- Job: carry eight magnets on the shaft of a servo motor and return their flux. Two hubs sit end to end; 20,000 are needed a year.
- Shaft: 19.97 mm seat with a key 6 mm wide, whose top is 12.5 mm from the axis and which serves both hubs.
- Magnets: 25.4 long, 11.2 wide, flat underneath; their crowns must lie on a 38 mm circle and they are 3.5 mm high. They are glued on by hand and need locating sideways.
- Cogging repeats every 15°, so the magnets of one hub must stand 7.5° round from those of the other.
- Balance rings press against the outer ends of the pair; magnets are brittle and mustn't be touched by them.
- Peak torque 3.96 N m a hub, 5000 rpm, 120 °C.

The outline is the same all along its length and the flux needs solid steel, which suits pressing and sintering: flats, ribs and keyway come from the die, and only the bore is ground, to 20 mm.

Eight flats lie 15.5 mm from the axis, which puts the 3.5 mm magnets on their 38 mm circle. Between the flats stand ribs about 0.7 mm high. They leave a seat 11.5 mm wide, so each magnet has 0.3 mm for glue and play.

The keyway is 3.75° off a rib. Turning the second hub end for end puts it 3.75° off the other way, and the pair gives 7.5° from one part and one press tool.

The bore slides over the shaft with 0.03 mm of play and is bonded to it, so no press fit strains the 2.5 mm of steel over the keyway's corners. At 25.7 mm the hub is 0.3 mm longer than its magnets and takes the end contact. Both bore ends have lead-ins.

CAD program (OpenSCAD, mm):

```openscad
// Rotor hub.

$fn = 96;

POLES = 8;
MODULE_L = 25.7;
SKEW = 7.5;
HUB_BORE = 20;
HUB_FLATS = 31;
HUB_D = 34.4;
HUB_LEAD = 0.5;
MAGNET_W = 11.2;
MAGNET_PLAY = 0.3;
KEY_W = 6;
KEYWAY_DEPTH = 2.8;
KEYWAY_PLAY = 0.12;

eps = 0.01;

MAGNET_ANGLES = [for (k = [0 : POLES - 1]) (k + 0.5) * 360 / POLES + SKEW / 2];

land = HUB_BORE / 2 + 0.1;
mouth = land + HUB_LEAD / tan(30);

module rounded_rectangle(size, r) {
    offset(r) offset(delta = -r) square(size, center = true);
}

// The keyway lies half the skew off a rib, so a hub that is turned over gives the whole skew.
module hub_outline() {
    keyway_top = HUB_BORE / 2 + KEYWAY_DEPTH;
    difference() {
        circle(d = HUB_D);
        for (angle = MAGNET_ANGLES)
            rotate(90 + angle)
                translate([HUB_FLATS / 2, -(MAGNET_W + MAGNET_PLAY) / 2])
                    square([HUB_D / 4, MAGNET_W + MAGNET_PLAY]);
        circle(d = HUB_BORE);
        translate([0, keyway_top / 2])
            rounded_rectangle([KEY_W + KEYWAY_PLAY, keyway_top], 0.25);
    }
}

// The lead into the bore, from the face at z = 0.
module lead() {
    rotate_extrude()
        polygon([
            [0, -eps],
            [mouth, -eps],
            [mouth, 0],
            [land, HUB_LEAD],
            [0, HUB_LEAD]
        ]);
}

module hub() {
    difference() {
        linear_extrude(MODULE_L) hub_outline();
        lead();
        translate([0, 0, MODULE_L]) mirror([0, 0, 1]) lead();
    }
}

hub();
```
